Job: turn feed dough at 10 bar into strands for pellets 1 to 2 mm thick. The plate closes the front of a press barrel, and the user takes it out by hand to wash it. The dough contains crushed shell.

It sits in a 54.2 mm recess, 4 mm deep, against a shoulder that is open to 48 mm. A ring with a 51 mm opening presses on its front and must touch the plate before the barrel. At the top the recess has a key slot 6.4 mm wide, with room out to a radius of 31 mm. The feed screw's pin turns in the centre: its journal is 8.85 mm across and fills a plate up to 4.8 mm thick. The pin's collar covers the back to 13 mm across. On the front a knife sweeps out to a radius of 24.5 mm, and its hub covers 17.6 mm. We build 20,000 a year, with one plate in each.

Grit and a scraping knife decide the material: stainless steel 420, hardened. The plate is blanked. Its holes are drilled, because 1.5 mm holes through 4.8 mm are too deep to punch. Both faces are ground last, which leaves the holes' edges sharp for cutting. It would leave the outer edges of the rim and tab sharp too, and they could cut the user's fingers at washing. So these edges are chamfered on both faces before grinding, deep enough that 0.3 mm is left after it. The ring still bears on a land 1.2 mm wide.

There are 180 holes on five circles, from 23 to 43 mm across, all between the knife's hub and its tips. Together they open 318 mm2. The circles lie 2.5 mm apart, so the thinnest web is 1.0 mm.

At 4.8 mm thick the plate stands 0.8 mm proud of its recess, and the ring clamps it. A solid plate this size would see 1.24 x 1 MPa x (25.5 / 4.8)² = 35 MPa. Holes and bore raise that several times, still far below the strength of hardened 420.

The 9 mm bore is the pin's bearing. A tab 6 mm wide reaches a radius of 29 mm and stops the plate turning.

The part in CadQuery (millimetres):

```python
"""Die plate."""

import cadquery as cq

DIE_D, DIE_T, DIE_BORE = 54, 4.8, 9  # rim and thickness of a size 5 mincer plate
TAB_W, TAB_R = 6, 29
EDGE_CHAMFER = 0.3  # on the rim and tab, as left after grinding; the holes stay sharp
HOLE_D, HOLE_CIRCLES = 1.5, [(21.5, 48), (19, 42), (16.5, 36), (14, 30), (11.5, 24)]  # radius, count


def die_blank():
    """The tab points to -x."""
    tab = (
        cq.Workplane("XY")
        .box(TAB_R, TAB_W, DIE_T, centered=(False, True, False))
        .translate((-TAB_R, 0, 0))
        .edges("|Z and <X")
        .fillet(1)
        .faces("|Z")
        .edges()
        .chamfer(EDGE_CHAMFER)
    )
    disc = cq.Workplane("XY").circle(DIE_D / 2).extrude(DIE_T).faces("|Z").edges().chamfer(EDGE_CHAMFER)
    return disc.union(tab)


die = die_blank()

holes = cq.Workplane("XY").circle(DIE_BORE / 2).extrude(DIE_T)
for radius, count in HOLE_CIRCLES:
    holes = holes.add(
        cq.Workplane("XY")
        .polarArray(radius, 0, 360, count)
        .circle(HOLE_D / 2)
        .extrude(DIE_T)
    )

result = die.cut(holes.combine())
```
